Two whip aerials hang beside the body of a crop-spraying drone. Each needs a holder on the body's side wall.

- The wall is 2.3 mm thick. It has two holes for M3 bolts, 24 mm apart on a level line, and a 5 mm hole midway for the aerial's lead.
- The aerial ends in a round stem, 7 mm across and 8 mm long, which is glued in. Behind it is a knuckle 11 mm across. The whip's axis lies 10 mm beyond the holder's end.
- The whip's axis must hang at least 25 mm from the wall.
- The lead, 1.4 mm thick, runs protected from stem to wall.
- Stand a knock of 20 N at the whip's axis, in rain and spray.
- Nothing conductive near the whip. Yearly need: 6,000.

Metal is ruled out beside the whip, so this is a glass-filled nylon moulding: a hollow post on a flat foot.

The post is 20 mm high, which puts the whip's axis 30 mm from the wall. It is 12 mm across at the foot. A 20 N knock bends it there with 20 x 27 = 540 N mm, only about 4 MPa.

The bore carries the lead. It narrows from 7.4 mm at the wall to 7.05 mm at the tip, so the core pin draws out through the foot and the stem still fits closely where it is glued.

The foot is 34 x 15 mm and 3 mm thick, with rounded ends about the two bolts. Their heads clear the post by about 3 mm.

The model, in OpenSCAD:

```openscad
// Aerial post.

$fn = 96;

DRAFT = 1;
RIB_DRAFT = 0.5;
CLEAR_3 = 3.4;  // clearance hole for an M3 thread
AERIAL_SCREW_PITCH = 24;
POST_D = 12;
POST_L = 20;
FOOT_T = 3;
BORE_D = 7.4;
eps = 0.01;

// A round boss going up, narrowing by slope degrees.
module peg(d, length, slope = 0) {
    cylinder(h = length, r1 = d / 2, r2 = d / 2 - length * tan(slope));
}

// A peg to cut with, carried on past both ends at the same slope.
module hole(d, depth, slope = 0) {
    translate([0, 0, -eps])
        peg(d + 2 * eps * tan(slope), depth + 2 * eps, slope);
}

module slot(pitch, d) {
    hull()
        for (x = [-pitch / 2, pitch / 2])
            translate([x, 0]) circle(d = d);
}

difference() {
    union() {
        linear_extrude(FOOT_T)
            slot(AERIAL_SCREW_PITCH - 5, POST_D + 3);
        translate([0, 0, FOOT_T])
            peg(POST_D, POST_L - FOOT_T, DRAFT);
    }
    hole(BORE_D, POST_L, RIB_DRAFT);
    for (x = [-AERIAL_SCREW_PITCH / 2, AERIAL_SCREW_PITCH / 2])
        translate([x, 0, 0]) hole(CLEAR_3, FOOT_T);
}
```
